We trim a small underwater vehicle with weights hung on the outer faces of its two bulkheads, and want a unit weight of 2 to 3 N in water that one person can add or take off from above with two nuts merely eased. On each face, measured from the hull axis, two M6 studs stand 28 mm to either side and 66 mm below, 58 mm long; up to seven weights and a 1.5 mm shim share them with washer and nut, 8.6 mm together. Connectors keep everything beyond 42 mm sideways, anodes beyond 40 mm, and a weld bead starts near radius 118; on the aft face a welded ring, 16 mm high, starts at radius 114. A rim reaches from the axis to 12.7 mm below it, and ends flush with the faces above the weights. The plates stay in sea water. Each vehicle carries nine in fresh water, so 18 are needed a year, and eight more for work in the sea.

Easing two nuts is enough only if the weight has open slots. So the plate has two slots, 6.6 mm wide, that run out through its lower edge, and it drops over the studs from above until the slot ends rest on them.

The material is stainless 316, which is dense and lasts in sea water. It needs only laser cutting, deburring and passivating. The outline fills the free space: 76 mm wide, 2 mm clear of the anodes, from 22 mm below the axis down to an arc of radius 110, which leaves nearly 4 mm to the aft ring. That is about 5,900 mm².

At 6.35 mm thick the plate has 37.7 cm³ and weighs 37.7 x 7 = 264 g in water, or 2.6 N. Seven plates and the shim stack to 46 mm, and washer and nut bring that to 54.6 of the stud's 58 mm. The four outer corners are rounded to 4 mm for the hands that lift it out; those at the slots' mouths are only deburred.

The part in OpenSCAD (millimetres):

```openscad
// Trim plate.

$fn = 96;

R = 130;
TRIM_R = 110;
TRIM_W = 76;
TRIM_TOP = -22;
TRIM_T = 6.35;
TRIM_HOLES = [[-28, -66], [28, -66]];
CLEAR_6 = 6.6;
FILLET = 4;

module slot(length, width) {
    hull()
        for (y = [0, -length])
            translate([0, y])
                circle(d = width);
}

module plan() {
    difference() {
        offset(r = FILLET)
            offset(delta = -FILLET)
                intersection() {
                    circle(TRIM_R, $fn = 360);
                    translate([-TRIM_W / 2, TRIM_TOP - R])
                        square([TRIM_W, R]);
                }
        for (p = TRIM_HOLES)
            translate(p)
                slot(R, CLEAR_6);
    }
}

linear_extrude(TRIM_T)
    plan();
```
